In a -48 V power cabinet, a contactor rated 400 A feeds the ordinary loads. This part takes that current to eight fuses and on to a link for the rest.

All contact faces lie in one plane. From the distribution panel's centre, x right and v up:

- Contactor lug, M8: (8, 98). Its body spans x = -19 to 35 and reaches up to v = 85.
- Fuse terminals, M8: v = 130, x = -12 to 233 in steps of 35. Their spring clips begin at v = 142.
- Link, lying on the front: two M8 bolts at (223, 104) and (247, 104), with no access behind.
- A conductor of another circuit ends at x = -37; stay 5 mm clear.
- Cabinet wall: x = 298.5.
- Up to 57 V DC, continuous, indoors at up to 40 °C; 2,000 a year.

There are 57 mm between the contactor's body and the fuse clips. The bar fills 54 of them, from v = 87 to 141, so it needs no bends and lies flat on every terminal. It runs from x = -27, 10 mm from the other circuit, to x = 260.

In 6 mm copper, the tightest path between holes before the link leaves about 39 mm of metal. That is 234 mm², so 400 A gives 1.7 A/mm².

The fuse and contactor holes are 9 mm, clearance for M8 bolts that enter threads in the devices. The two link holes are 10.5 mm and take self-clinching M8 nuts, because no spanner gets behind the bar. A short tab reaches down to v = 68 beside the contactor, and four 6.6 mm holes lie at v = 101.

The shape is cut by laser from plate, then tinned for sound joints.

The part in OpenSCAD (millimetres):

```openscad
// Upper load bar.

$fn = 96;

CLINCH = [[3, 4.2], [4, 5.4], [5, 6.4], [6, 8.7], [8, 10.5], [12, 17]];  // self-clinching nuts: size, hole
CLEAR = [[3, 3.4], [4, 4.5], [5, 5.5], [6, 6.6], [8, 9], [10, 11], [12, 13.5]];
ROW_TOP = 180;
T_BAR = 6;
BAR_W = 50;
PAIR = [-12, 12];
FUSE_PITCH = 35;
FUSE_SPAN = 50;
TOP_FUSES = [for (i = [0:7]) [-12 + FUSE_PITCH * i, ROW_TOP]];
LARGE_K = [8, 58, 54, 40];
LINK_X = 235;
LINK_V = [-17, 104];
eps = 0.01;

function lug(contactor, side) = [contactor[0], contactor[1] + side * contactor[3]];

function link_bolts(v) = [for (d = PAIR) [LINK_X + d, v]];

module block(x0, x1, y0, y1, z0, z1) {
    translate([x0, y0, z0])
        cube([x1 - x0, y1 - y0, z1 - z0]);
}

module holes(points, d) {
    for (p = points)
        translate([p[0], p[1], -eps])
            cylinder(d = d, h = T_BAR + 2 * eps);
}

difference() {
    union() {
        block(-27, LINK_X + BAR_W / 2, 87, 141, 0, T_BAR);
        block(45, 82, 68, 90, 0, T_BAR);
    }
    holes([for (f = TOP_FUSES) [f[0], f[1] - FUSE_SPAN]], lookup(8, CLEAR));
    holes([lug(LARGE_K, 1)], lookup(8, CLEAR));
    holes(link_bolts(LINK_V[1]), lookup(8, CLINCH));
    holes([for (x = [54, 73, 107, 134]) [x, 101]], lookup(6, CLEAR));
}
```
